This part joins motor, gear and housing in a robot's shoulder drive, which slides into its housing from the gear's side. With z = 0 at the gear's mounting face and z toward the motor, the gear is 90 mm across with a 68 mm centring recess and twelve M3 screws on an 84 mm circle; the screws go on into the housing, whose seat at z = 5.5 has a 79 mm bore 7.5 mm deep and a 3 mm dowel hole on the screw circle, toward +y and midway between two screws. The stator, 70 mm in diameter, lies from z = 9.5 to 24.5 with windings 5 mm longer at each end and leads toward -y, a 22 x 28 x 4 mm shaft seal must keep in the gear's grease, and an end shield with a 70 mm spigot closes the rear at z = 39.8 with four M2.5 screws at 37.1 mm radius, 20, 100, 170 and 310 degrees from +x toward +y. The gear's peak torque is 107 N·m, and 600 are needed a year.

Gear, stator and housing must share one axis, so I turn their seats on one piece of 6061-T6, which also leads the motor's heat to the housing.

A 90 mm flange, 5.5 mm thick, is clamped between gear and housing. The torque needs 107 / (12 x 0.042) = 212 N of grip at each screw. A raised register of 67.96 mm centres the gear. Behind the flange a 78.9 mm seat fits the housing's bore, and the body beyond is relieved to 78.6 mm so that it slides in easily.

The stator is bonded into a 70.06 mm bore against a step. The wall of about 4.3 mm round it is just enough for the M2.5 threads. A 5 mm floor holds the shaft seal, and an O-ring groove in the gear face stops grease before it reaches the screws. A 14 mm slot lets the leads out.

The model, in CadQuery:

```python
"""Shoulder motor carrier. Here the gear's mounting face lies at z = -30, not at 0; +z points toward the motor."""

import math
import cadquery as cq

LEAD, BREAK = 0.5, 0.3  # lead-in chamfer, broken edge
SLIP = 0.04
BOND = 0.06
CASTING_SLIP = 0.1  # off what enters a housing and carries no bearing
PITCH = {2.5: 0.45}
CLEAR = {3: 3.4}
DRILL_POINT = 0.3  # of the diameter, 118 degrees
BEARING_W = 5
REAR_SEAL = (22, 28, 4)  # shaft, outside, width
CLUTCH_T = 1
LINING_T = 1
CIRCLIP_T = 1.2
GROOVE_LAND = 1.8
STAR_T = 1
O_RING_GROOVE = (1.5, 0.75)
PILOT = 1.5  # depth of the gear's registers
CARRIER_WALL, CARRIER_FLOOR = 4.5, 5
SHIELD_T = 4
LEAD_SLOT = 14  # the motor's leads leave toward -y
DOWEL_D = 3

seat, ring_h, carrier_flange = -24.5, 7.5, 5.5
gear_d, gear_pcd, gear_screws, gear_start = 90, 84, 12, 15
spline_d = 70
stator, stack, winding = 70, 15, 5

ring_top = seat + ring_h
flex_back = seat - carrier_flange
carrier_d = stator + 2 * CARRIER_WALL
floor = flex_back - PILOT + CARRIER_FLOOR
stack_z = floor + 1 + winding
winding_top = stack_z + stack + winding
star_z = winding_top + 3.3
circlip_z = star_z + STAR_T + LINING_T + CLUTCH_T
rear_ring = spline_d + 2  # bore of the gear's O-ring
rear_bearing = circlip_z + CIRCLIP_T + GROOVE_LAND
carrier_end = rear_bearing + BEARING_W - SHIELD_T
gear_register = spline_d - 2  # the recess in the flexspline's flange that centres it on the motor carrier


def polar(r, angle, z=0):
    return cq.Vector(r * math.cos(math.radians(angle)), r * math.sin(math.radians(angle)), z)


def chamfered(corners):
    """The half section of a turned piece from its corners as (diameter, z); a third number at a corner is its chamfer."""
    points = []
    for k, corner in enumerate(corners):
        here = cq.Vector(corner[0] / 2, corner[1], 0)
        if len(corner) > 2:
            for c in (corners[k - 1], corners[(k + 1) % len(corners)]):
                way = (cq.Vector(c[0] / 2, c[1], 0) - here).normalized()
                end = here + way * corner[2]
                points.append((end.x, end.y))
        else:
            points.append((here.x, here.y))
    return points


def turned(points):
    """A piece turned about the z axis from its half section as (radius, z)."""
    return cq.Workplane("XZ").polyline(points).close().revolve(360, (0, 0, 0), (0, 1, 0))


front, register = flex_back - PILOT, gear_register - SLIP
housing_seat, relief = carrier_d - CASTING_SLIP, carrier_d - 0.4
bore, winding_room = stator + BOND, stator - 2

carrier = turned(chamfered([
    (REAR_SEAL[1], front, BREAK),
    (register, front, BREAK),
    (register, flex_back),
    (gear_d, flex_back, BREAK),
    (gear_d, seat, 2 * LEAD),
    (housing_seat, seat),
    (housing_seat, ring_top),
    (relief, ring_top + 1),
    (relief, carrier_end, BREAK),
    (bore, carrier_end, BREAK),
    (bore, stack_z),
    (winding_room, stack_z),
    (winding_room, floor),
    (REAR_SEAL[0] + 2, floor),
    (REAR_SEAL[0] + 2, front + REAR_SEAL[2]),
    (REAR_SEAL[1], front + REAR_SEAL[2]),
]))

# In a face that lies on the gear, between the grease and the screws.
o_ring_groove = (
    cq.Workplane("XY", origin=(0, 0, flex_back))
    .circle(rear_ring / 2 + O_RING_GROOVE[0])
    .circle(rear_ring / 2)
    .extrude(O_RING_GROOVE[1])
)

# The way of the motor's leads through the carrier wall.
slot_inside, slot_outside = 2.5 - stator / 2, -stator / 2 - 10
lead_slot = (
    cq.Workplane("XY", origin=(0, (slot_inside + slot_outside) / 2, winding_top - 2))
    .rect(LEAD_SLOT, slot_inside - slot_outside)
    .extrude(20)
    .edges("|Z")
    .fillet(3)
)

gear_holes = (
    cq.Workplane("XY", origin=(0, 0, flex_back))
    .polarArray(gear_pcd / 2, gear_start, 360, gear_screws)
    .circle(CLEAR[3] / 2)
    .extrude(carrier_flange)
)

# Between two of the gear's screws; it clocks the cartridge in its housing.
dowel_at = polar(gear_pcd / 2, gear_start + 2.5 * 360 / gear_screws, flex_back)
carrier_dowel = cq.Workplane("XY", origin=dowel_at.toTuple()).circle(DOWEL_D / 2).extrude(carrier_flange + 1)

carrier = carrier.cut(o_ring_groove).cut(lead_slot).cut(gear_holes).cut(carrier_dowel)

# The end shield's screws: drilled four pitches deeper than their thread.
d, thread = 2.5, 7
core, depth = d - PITCH[d], thread + 4 * PITCH[d]
tapped = turned([
    (0, 0),
    (d / 2, 0),
    (d / 2, -thread),
    (core / 2, -thread),
    (core / 2, -depth),
    (0, -depth - DRILL_POINT * core),
])
for angle in (20, 100, 170, 310):
    carrier = carrier.cut(tapped.translate(polar(stator / 2 + 2.1, angle, carrier_end)))

result = carrier
```
